The hose of a pool cleaner needs a hollow shaft that turns with it and lets it be pulled off by hand. Heights run from the seat of a thrust washer. It is 57 mm outside, 40.8 mm inside and 2.6 mm thick, with two opposite notches 4.4 mm wide. Below it a fixed bush, 40.8 to 40.4 mm in bore, ends 25.6 mm down. A split ring then sits from 26.1 to 34.1 mm, with an inner bead of 38.2 mm diameter at 28 to 31 mm. Above, from 24 mm up, a hose adapter slips on. Its bore tapers from 38.2 to 37.6 mm over 31.8 mm and ends in a ledge, with a pocket 39.8 mm across and 10 mm high beyond. Expect 38 N down from suction, 40 N up from lifting, pool water and 30,000 a year. The water way needs 31 mm.

One part has to be journal, stop and catch, which suits an ABS moulding. The stem is 40.4 mm across and tapers slightly with the mould's draft. It has a groove for the split ring and, under the 57 mm flange, two keys that make the washer turn with it. No parting line crosses the journal, as a ridge there would wear the bush.

The adapter seats on a shoulder 24 mm up, so suction only pushes it tighter. Against lifting, two fingers 17 mm wide are slit free at the top, and their barbs catch 0.7 mm over the ledge. The barbs' backs slope at 55°, so that a pull can free the hose, but as drawn it is too hard for a wet hand. The fingers are curved in section, which makes them about twice as stiff as flat strips: each takes some 44 N to bend 0.7 mm over its 16.5 mm, and at a wet friction of 0.1 the two need a pull of about 160 N. Before the part is made, the slits must run 4 mm deeper (FINGER_L = 20), which brings the pull down to about 85 N, still well above the 40 N of lifting. The holding force is to be tested.

Three ribs of 42 mm diameter give a wet hand something to hold while pulling. The bore is 31.7 mm at its narrowest.

The part in CadQuery (millimetres):

```python
"""Swivel spigot. z = 0 is the thrust face under the flange."""

from math import radians, tan
import cadquery as cq

WALL = 2.7
DRAFT = 0.6
LEAD_IN = 0.6
SOCKET_D = 39.5
WASHER_D, WASHER_T = 57, 2.6
BUSH_L = 23
SNAP_H = 0.8
TAB_W, TAB_T, TAB_H = 4, 1.4, 2
STEM_D = 40.4
RETAINER_L = 8
BORE_D = 33
END_PLAY = 0.5
SPIGOT_FLANGE_T, SPIGOT_RIBS, SPIGOT_RIB_D, SPIGOT_ROOT_D, SPIGOT_COVE = 2.2, (8, 15, 22), 42, 37, 2.5
CUFF_D = 38
FINGER_W, FINGER_L, FINGER_SLIT, FINGER_CATCH, FINGER_NOSE, FINGER_BACK = 17, 16, 1.4, 0.7, 4, 55  # two fingers click into the adapter
SPIGOT_SHOULDER, WAIST_AT = 24, 2
ADAPTER_WALL = 2.2
ADAPTER_PLAY = 0.12
RUFF_AT = 20
RUFF_L = 14
K = tan(radians(DRAFT))


def stem_radius(depth):
    """The spigot's stem at a depth below its flange."""
    return STEM_D / 2 - depth * K


JOURNAL_L = WASHER_T + BUSH_L
RETAINER_AT = JOURNAL_L + END_PLAY


def retainer_groove():
    """The groove in the stem for the retainer's inner bead, from below."""
    mid = RETAINER_AT + RETAINER_L / 2
    r = stem_radius(mid)
    return [(r, -0.8 - mid), (r - SNAP_H, -0.8 - mid), (r - SNAP_H, 0.6 - mid), (r, 2 - mid)]


def cuff_radius(z):
    """The plain taper of a 38 mm pool hose cuff, at a height above its shoulder."""
    return CUFF_D / 2 - z * K


LID_AT = RUFF_AT + RUFF_L - ADAPTER_WALL
FINGER_AT = SPIGOT_SHOULDER + LID_AT
FINGER_CREST = (cuff_radius(LID_AT) + ADAPTER_PLAY + FINGER_CATCH, FINGER_AT + FINGER_CATCH)

root, rib, low, top = SPIGOT_ROOT_D / 2, SPIGOT_RIB_D / 2, RETAINER_AT + RETAINER_L + 1, FINGER_AT + FINGER_NOSE
ribs = [point for z in SPIGOT_RIBS for point in ((root, z - 1.8), (rib, z - 0.5), (rib, z + 0.5), (root, z + 1.8))]
ribs[-2:] = [(rib, SPIGOT_SHOULDER), (cuff_radius(0), SPIGOT_SHOULDER)]
tip, (crest, crest_at) = cuff_radius(top - SPIGOT_SHOULDER), FINGER_CREST
outline = [
    (stem_radius(0), 0),
    (WASHER_D / 2, 0),
    (WASHER_D / 2, SPIGOT_FLANGE_T - 0.4),
    (root, SPIGOT_FLANGE_T + 0.2),
    *ribs,
    (tip, top - 1),
    (tip - LEAD_IN, top),
    (BORE_D / 2, top),
    (BORE_D / 2 - top * K, WAIST_AT),
    (stem_radius(0) - WALL - 0.3, -2),
    (stem_radius(0) - WALL - 0.3 + low * K, -low),
    (stem_radius(low) - SNAP_H - 0.1, -low),
    (stem_radius(low), 2 - low),
    *retainer_groove(),
]
section = (
    cq.Sketch()
    .polygon(outline + outline[:1])
    .vertices(cq.selectors.NearestToPointSelector((root, SPIGOT_FLANGE_T, 0)))
    .fillet(SPIGOT_COVE)
)
body = cq.Workplane("XZ").placeSketch(section).revolve(360, (0, 0, 0), (0, 1, 0))

# keys for the thrust washer
keys = (
    cq.Workplane("XY", origin=(0, 0, -TAB_H))
    .pushPoints([(0, STEM_D / 2), (0, -STEM_D / 2)])
    .box(TAB_W, 2 * TAB_T, TAB_H, centered=(True, True, False))
)

# the fingers' barbs hold the adapter when the cleaner is lifted by its wet hose, and let go at a firm pull; suction draws it onto the shoulder
sunk = FINGER_CATCH + ADAPTER_PLAY + 0.5
barbs = (
    cq.Workplane("XZ")
    .polyline([
        (crest - sunk, crest_at - sunk / tan(radians(FINGER_BACK))),
        (crest, crest_at),
        (crest - 0.02, crest_at + 0.4),
        (tip - LEAD_IN + 0.1, top - 0.1),
        (tip - 1, top - 0.1),
    ])
    .close()
    .revolve(360, (0, 0, 0), (0, 1, 0))
    .intersect(cq.Workplane("XY").box(2 * SOCKET_D, FINGER_W + FINGER_SLIT, 400))
)

# two slits along X, from the top downward, which free a finger on each side of the tube
slit_at = (FINGER_W + FINGER_SLIT) / 2
slits = (
    cq.Workplane(cq.Plane(origin=(0, 0, top), xDir=(1, 0, 0), normal=(0, 0, -1)))
    .pushPoints([(0, slit_at), (0, -slit_at)])
    .rect(2 * SOCKET_D, FINGER_SLIT)
    .extrude(FINGER_L + FINGER_NOSE, taper=DRAFT)
)

result = body.union(keys).union(barbs).cut(slits)
```
